Five fingers of a wheel gripper swing on this piece. The datum is the gripper's axis, at the height of the finger pins.

The pins are Ø8 × 35 mm, tangential, at radius 127 mm, every 72°. Each finger is 20 mm thick. Beside its pin, further in, a push link of the same thickness passes through, moving between radius 59 and 88 mm.

Midway between the fingers, five 15 mm ribs hold the piece from 9 mm above the datum, each by M6 threads at radii 68 and 96 mm and a 5 mm pin at 82 mm. A cylinder sits there too: four M6 on Ø44, and a Ø20 rod through the centre. Six M8 screws on Ø80, with Ø13 heads, and their key must pass from below. Counted from one finger, the first M8 lies at 30° and the cylinder's first M6 at 45°.

Each finger pin carries up to 450 N. Low weight counts, as it takes payload. 500 a year.

Weight at the end of an arm is dear, so the ring is 6061-T6, milled from 18 mm plate; all features lie in the flat or across the forks. It is anodised.

The body is Ø216 with five forks, 35 mm wide. Each fork has one slot, 21 mm wide, from radius 50 mm outward. It gives finger and push link 0.5 mm a side, and leaves 9 mm between its inner end and the link.

The pins press into both cheeks, each 7 mm thick, so they cannot walk out. Bearing pressure is only 450 / (8 × 14) = 4 MPa. Both cheeks are reamed in one pass, so the bores are in line. The fork tips are rounded about the pin.

The M6 heads are sunk 8 mm from below, which leaves 10 mm under them. The rod has a Ø22 hole, and six Ø14 holes on Ø80 let the key and the M8 screws through.

The part in CadQuery (millimetres):

```python
"""Gripper ring."""

import math
import cadquery as cq

BOND = 0.03
PIN_PRESS = 0.03
TOOL_CIRCLE = 80
FINGERS = 5
FORK_W = 35
FORK_GAP = 21
PIN = 8
KNUCKLE = (127, -171)
RING_R = 108
PLATE_T = 18
FORK_SLOT, FORK_ROUND, ACCESS, RIB_PIN, RIB_PINS = 50, 8, 14, 5, (60, 82)
RIB_SCREWS = (68, 96)
CYLINDER = {"rod": 20, "circle": 44}
CLEAR = {3: 3.4, 4: 4.5, 5: 5.5, 6: 6.6, 8: 9, 10: 11, 12: 13.5, 16: 17.5}
COUNTERBORE = {4: 7.5, 5: 11, 6: 11, 8: 14}


def polar(r, angle):
    return r * math.cos(math.radians(angle)), r * math.sin(math.radians(angle))


def circle_of(d, count, start=None):
    """Evenly spaced spots; they straddle the x axis unless a start is given."""
    return [polar(d / 2, (180 / count if start is None else start) + 360 * k / count) for k in range(count)]


FINGER_ANGLES = [360 * k / FINGERS for k in range(FINGERS)]
RIB_ANGLES = [a + 180 / FINGERS for a in FINGER_ANGLES]


def turned(tool, angle):
    return tool.rotate((0, 0, 0), (0, 0, 1), angle)


def fork_arm(reach):
    """An arm from the axis outwards, its end rounded about the pin."""
    rounded = (
        cq.Workplane("XY")
        .box(reach, FORK_W + 2, PLATE_T, centered=(False, True, True))
        .edges("|Y and >X")
        .fillet(FORK_ROUND)
    )
    return (
        cq.Workplane("XY")
        .box(reach, FORK_W, PLATE_T, centered=(False, True, True))
        .edges("|Z and >X")
        .fillet(2)
        .intersect(rounded)
    )


RING_SCREW_SPOTS = [polar(r, a) for a in RIB_ANGLES for r in RIB_SCREWS]

reach = KNUCKLE[0] + PLATE_T / 2
arm = fork_arm(reach)
slot = (
    cq.Workplane("XY")
    .box(reach, FORK_GAP, PLATE_T, centered=(False, True, True))
    .edges("|Z")
    .fillet(6.5)
    .translate((FORK_SLOT, 0, 0))
)
pin_hole = (
    cq.Workplane("XZ", origin=(KNUCKLE[0], FORK_W / 2, 0))
    .circle((PIN - PIN_PRESS) / 2)
    .extrude(FORK_W)
)

# The star: a disc with an arm for each finger
piece = cq.Workplane("XY").cylinder(PLATE_T, RING_R)
for angle in FINGER_ANGLES:
    piece = piece.union(turned(arm, angle))
piece = (
    piece.edges("|Z")
    .filter(lambda e: abs(math.hypot(e.Center().x, e.Center().y) - RING_R) < 0.01)
    .fillet(6.5)
)

# Fork slots and finger pins
for angle in FINGER_ANGLES:
    piece = piece.cut(turned(slot, angle)).cut(turned(pin_hole, angle))

# Screws sunk from below, the cylinder's rod, the access holes and the rib pins
# The flange's screws and their key pass through the access holes.
result = (
    piece.faces("<Z")
    .workplane(origin=(0, 0, 0))
    .pushPoints(RING_SCREW_SPOTS + circle_of(CYLINDER["circle"], 4))
    .cboreHole(CLEAR[6], COUNTERBORE[6], PLATE_T - 10)
    .pushPoints([(0, 0)])
    .hole(CYLINDER["rod"] + 2)
    .pushPoints(circle_of(TOOL_CIRCLE, 6))
    .hole(ACCESS)
    .pushPoints([polar(RIB_PINS[1], a) for a in RIB_ANGLES])
    .hole(RIB_PIN + BOND)
)
```
